- Carries three input planets of a robot joint and drives the output sun with up to 8 N m.
- All stations are mm to the rear of the planet plate's front face.
- Output sun: a separate hardened gear, 18 teeth of module 0.5. Its teeth, topped to Ø9.3, run on to station 0; a ground spigot of Ø7.52 continues to 2.5.
- Three planet pins, 13.5 from the axis, 120° apart. Each has a Ø4.02 end, 2.5 long, and a Ø7.4 collar behind it. A planet pushes its pin sideways with 198 N at station 5.
- In front, a plate fills -2.8 to -0.3; only its Ø14 centre hole is free.
- Ring gear tips: Ø44.2.
- Runs in grease at 360 rpm. 1,500 a year.

The pins stick out on one side, so they try to lever out of their holes. With 198 N acting 3.75 mm from the plate's middle, the edge pressure is about 6 x 742/(4 x 2.5²) + 20 = 200 MPa. That is steel's work: 42CrMo4, laser-cut as a blank, then milled on both faces.

A rounded triangle, R5 round each pin, is all the plate that three pins need. A hub of Ø13 reaches 2.5 mm forward through the neighbour's hole and holds a broached spline for the sun's own teeth. Over 1.9 mm of length the flanks bear 8,000/4.4/(18 x 1.9 x 0.5) = 106 MPa.

The spline only drives. Centring is left to a Ø7.5 seat in the plate, reamed in the same set-up as the pin holes, with the spigot pressed in. Between the two, a groove 0.6 wide lets the broach run out, and its floor stops the sun.

For this, each tooth space of the spline is 0.02 wider than the sun's tooth, and retaining compound fills the play. In spaces 0.02 narrower than the teeth, as for a press fit, the flanks would jam and pull against the seat's centring.

The model, in CadQuery:

```python
"""First carrier."""

from math import acos, cos, pi, radians, sin, tan
import cadquery as cq

LEAD_IN = 0.3
SPLINE_PLAY = 0.02  # each tooth space is wider than the sun's tooth by this; retaining compound fills it
MODULE = 0.5
PRESSURE_ANGLE = 20
SUN_TEETH = 18
PLANET_TEETH = 36
SUN_THINNING = 0.008
ORBIT_R = MODULE * (SUN_TEETH + PLANET_TEETH) / 2
PLANET_ANGLE = 30
PLATE_T = 2.5
CARRIER_HUB_D, CARRIER_HUB_LENGTH = 13, 2.5  # the hub turns in the centre hole of the plate in front
PIN_SPIGOT_D = 4
CARRIER_EYE_R = 5
SPLINE_D = 9.3  # the sun's teeth, topped, key it into the first carrier's hub by their flanks
SPLINE_MINOR_D, SPLINE_MAJOR_D = 8.3, SPLINE_D + 0.1
CHIP_GROOVE_D, CHIP_GROOVE_W = 9.8, 0.6  # the broach runs out in it, and the spline's end seats on its floor
SUN_SEAT_D = 7.5  # reamed with the pin holes; the sun's ground spigot is pressed in it and centres the carrier


def polar(r, angle):
    """The point r out along a ray."""
    return r * cos(radians(angle)), r * sin(radians(angle))


def toothed(count, tip_d, foot_d, thinning, start):
    """Involute teeth, the first centred on the angle `start`; the flanks run from foot_d to tip_d."""
    alpha = radians(PRESSURE_ANGLE)
    base = MODULE * count * cos(alpha)

    def half_tooth(d):
        roll = acos(min(base / d, 1))
        return ((pi * MODULE / 2 - thinning) / (MODULE * count) + tan(alpha) - alpha - tan(roll) + roll) * 180 / pi

    mid_d, step = (foot_d + tip_d) / 2, 360 / count
    foot, mid, tip = half_tooth(foot_d), half_tooth(mid_d), half_tooth(tip_d)
    outline = cq.Workplane("XY").moveTo(*polar(foot_d / 2, start - foot))
    for k in range(count):
        a = start + k * step
        outline = (
            outline
            .threePointArc(polar(mid_d / 2, a - mid), polar(tip_d / 2, a - tip))
            .threePointArc(polar(tip_d / 2, a), polar(tip_d / 2, a + tip))
            .threePointArc(polar(mid_d / 2, a + mid), polar(foot_d / 2, a + foot))
            .threePointArc(polar(foot_d / 2, a + step / 2), polar(foot_d / 2, a + step - foot))
        )
    return outline.close()


def spline_hole():
    return toothed(SUN_TEETH, SPLINE_MAJOR_D, SPLINE_MINOR_D, SUN_THINNING - SPLINE_PLAY, PLANET_ANGLE)


pins = [polar(ORBIT_R, PLANET_ANGLE + k * 120) for k in range(3)]

carrier = cq.Workplane("XY").polyline(pins).close().offset2D(CARRIER_EYE_R).extrude(PLATE_T)
carrier = carrier.union(cq.Workplane("XY").circle(CARRIER_HUB_D / 2).extrude(-CARRIER_HUB_LENGTH))

# spline in the hub, the groove behind it, and the seat of the sun's spigot
carrier = (
    carrier
    .cut(spline_hole().extrude(-CARRIER_HUB_LENGTH))
    .cut(cq.Workplane("XY").circle(CHIP_GROOVE_D / 2).extrude(-CHIP_GROOVE_W))
    .faces(">Z").workplane(origin=(0, 0, PLATE_T))
    .hole(SUN_SEAT_D)
    .pushPoints(pins)
    .cskHole(PIN_SPIGOT_D, PIN_SPIGOT_D + LEAD_IN, 90)
)

result = carrier
```
